A robot's turning drum is stopped at the end of its range by a lug that strikes a sliding steel dog. This piece sits on a flat deck and keeps the dog and its two rubber blocks in place. One per robot, 200 a year. Datum: deck surface, dog's middle.

- Dog: base 26 long, 17.8 wide and 10.3 mm high. Its nose, 9 long and 10 wide, rises to 19.5 mm.
- Rubber blocks: 30 long, 12 wide, 10 mm high, one at each end of the dog. They need room to bulge.
- The dog moves 11 mm either way.
- Deck threads: M6, 50 mm to each side along the dog's path.
- The lug sweeps past 14.3 mm above the deck, and must reach the nose.
- A gear unit's flange stands 12 mm to one side of the path's middle line.
- A stop takes 16 J, from either direction.

Stopping 16 J in 11 mm means about 2 x 16 / 0.011 = 2.9 kN at the end of travel, all of it along the piece. The end walls take it: 14 mm of solid 6061-T6 at each end, with an M6 screw through each.

Inside, the pocket is 86 mm long, exactly dog plus two blocks, so the dog rests in the middle without play. It is 18 mm wide, which guides the dog and leaves the 12 mm rubber 3 mm on each side to bulge into. Under a closed roof, that would be just too little. Rubber keeps its volume: a block has 30 x 12 x 10 = 3,600 mm3, and after 11 mm of travel the pocket leaves it 19 x 18 x 10.5 = 3,590, less 28 in the rounded corners. So it would pack solid at 10.8 mm, and the force would climb past 2.9 kN. The roof therefore has a window over each block, 12 mm along the piece and 10 mm wide, with its middle 34 mm from the dog's. Each adds about 340 mm3, which leaves some 300 to spare, and stays 4 mm clear of the dog at full travel.

The lug strikes the nose above the housing and tries to tip the dog. A 3 mm roof holds it down. The nose comes out through a slot of 36 x 10.4 mm; its 31 mm path leaves 2.5 mm at each end, so the nose never rides on the rounded corners.

Outside, 23 mm of width clears the gear unit by 0.5 mm, and 13.5 mm of height clears the lug by 0.8. Pocket, slot and windows are milled from a block.

CAD program (build123d, mm):

```python
"""Stop housing. It holds the dog and its buffers down on the deck."""

from build123d import *

STOP_L = 114
STOP_W = 23
STOP_H = 13.5
STOP_ROOF = 3
STOP_WALL = 2.5
STOP_SCREWS = [(-50, 0), (50, 0)]
STOP_WINDOW = (12, 10)  # in the roof over each buffer, which bulges into it
STOP_WINDOW_X = 34
DOG_L = 26
DOG_NOSE = (9, 10)
DOG_PLAY = 0.2
DOG_TRAVEL = 11
STOP_BUFFER = (30, 12, 10)
CLEAR = {2: 2.4, 3: 3.4, 4: 4.5, 5: 5.5, 6: 6.6}
LOW, HIGH = (Align.CENTER, Align.CENTER, Align.MIN), (Align.CENTER, Align.CENTER, Align.MAX)


def above(points, z):
    return [Pos(x, y, z) for x, y in points]


def drill(places, d, depth):
    with Locations(*places):
        Cylinder(d / 2, depth, align=HIGH, mode=Mode.SUBTRACT)


STOP_ROOM = (DOG_L + 2 * STOP_BUFFER[0], STOP_W - 2 * STOP_WALL, STOP_H - STOP_ROOF)

with BuildPart() as housing:
    Box(STOP_L, STOP_W, STOP_H, align=LOW)
    with BuildSketch():
        RectangleRounded(*STOP_ROOM[:2], 2.5)
    extrude(amount=STOP_ROOM[2], mode=Mode.SUBTRACT)
    with BuildSketch():
        RectangleRounded(DOG_NOSE[0] + 2 * DOG_TRAVEL + 5, DOG_NOSE[1] + 2 * DOG_PLAY, 2.5)
    extrude(amount=STOP_H, mode=Mode.SUBTRACT)
    with BuildSketch():
        with Locations((-STOP_WINDOW_X, 0), (STOP_WINDOW_X, 0)):
            RectangleRounded(*STOP_WINDOW, 2.5)
    extrude(amount=STOP_H, mode=Mode.SUBTRACT)
    drill(above(STOP_SCREWS, STOP_H), CLEAR[6], STOP_H)

result = housing.part
```
